A robot's cast shoulder is closed by a plastic cap along a slanted seam. The seam must keep out dust and splashes to IP54.

Datum: the casting's round mouth, z along its axis, x toward its side branch. The skin runs smoothly through these ellipses:

| z | least x | greatest x | half width |
|---|---|---|---|
| 0 | -101 | 101 | 101 |
| 65 | -105 | 101 | 103 |
| 130 | -106 | 94 | 99 |
| 195 | -97 | 77 | 86 |
| 270 | -70 | 41 | 56 |

- The seam is a plane that crosses the axis at z = 155 and rises toward +x at 51°.
- The casting's wall is 7 mm, measured level. Its rim is machined flat.
- Screwed down, the cap stands 1 mm off the rim. Four lugs on it pass inside the casting. Where they cross the rim, the lower two come within 6.9 mm of the skin and the upper two within 8.1 mm, measured level.
- The cap is a thin shell, 2.5 mm thick and flush with the skin, and can't press hard. It comes off for service.
- 300 a year.

The cap can't press hard, so the seal has to be soft: closed-cell foam, 1.5 mm thick, squeezed by a third in the 1 mm gap. Closed cells keep water from soaking through.

The outline is the skin's own section in the seam plane, an egg shape about 260 mm long and 195 mm wide. The outer edge is drawn in by 0.5 mm, measured level, so that the foam doesn't show at the seam. The inner edge lies 6 mm behind the skin, also measured level. The band is thus about 5.5 mm wide at the sides, and 8 mm at the low end, where the slant cuts the wall obliquely. The cap's lower lugs pass inside it with 0.9 mm to spare, and the upper two with 2.1 mm. If the foam reached to the wall's inside, 7 mm behind the skin, it would overlap the lower two by 0.1 mm, and they would rub it or lift it. The seal loses nothing by the narrower band, since the cap's edge presses only on its outer 2 mm. The casting's own wall, 7 mm thick, is in the lower lugs' way by the same 0.1 mm: the casting's designer is asked to dress its inside back by 1 mm beside them, down to 5 mm below the rim. That still leaves metal under all of the foam.

It is laser cut flat from self-adhesive sheet, which needs no cutting die for 300 pieces. The adhesive holds it on the casting when the cap comes off.

The part in FreeCAD (millimetres):

```python
"""Shoulder gasket, laid flat. The origin is where the seam crosses the casting's axis; x runs up the slope, and z from the rim toward the cap."""

import FreeCAD as App
import Part
from FreeCAD import Vector

FOAM = 1.5
LUG_ROOM = 1  # from the wall's inside to the foam, so that the cap's lower lugs clear it
SHOULDER = dict(
    rows=((0, -101, 101, 101), (65, -105, 101, 103), (130, -106, 94, 99), (195, -97, 77, 86), (270, -70, 41, 56)),
    wall=7, cut=(155, 51))


def seam_plane(h):
    """A plane that leans away from the branch."""
    z, slant = h["cut"]
    return App.Placement(Vector(0, 0, z), App.Rotation(Vector(0, 1, 0), -slant))


def barrel(rows, inset=0):
    circle = Part.Wire(Part.Circle(Vector(0, 0, 0), Vector(0, 0, 1), 1).toShape())
    wires = []
    for z, x0, x1, half in rows:
        # an ellipse that starts on the -x side
        wires.append(circle.transformGeometry(App.Matrix(
            inset - (x1 - x0) / 2, 0, 0, (x0 + x1) / 2,
            0, inset - half, 0, 0,
            0, 0, 1, z,
            0, 0, 0, 1)))
    return Part.makeLoft(wires, True, False, False, 8)


def seam_outline(h, inset):
    """A housing's section at the cap's seam, laid flat."""
    plane, count = seam_plane(h), 24
    sheet = Part.makePlane(1000, 1000, Vector(-500, -500, 0))
    sheet.Placement = plane
    rim = sheet.common(barrel(h["rows"], inset)).Faces[0].OuterWire
    to_local = plane.inverse()
    points = [to_local.multVec(p) for p in rim.discretize(Number=count + 1)[:-1]]
    spline = Part.BSplineCurve()
    spline.interpolate(Points=[Vector(p.x, p.y, 0) for p in points], PeriodicFlag=True)
    return Part.Face(Part.Wire(spline.toShape()))


h = SHOULDER

outer, inner = seam_outline(h, 0.5), seam_outline(h, h["wall"] - LUG_ROOM)
gasket = outer.extrude(Vector(0, 0, FOAM)).cut(inner.extrude(Vector(0, 0, FOAM)))

result = gasket
Part.show(result)
```
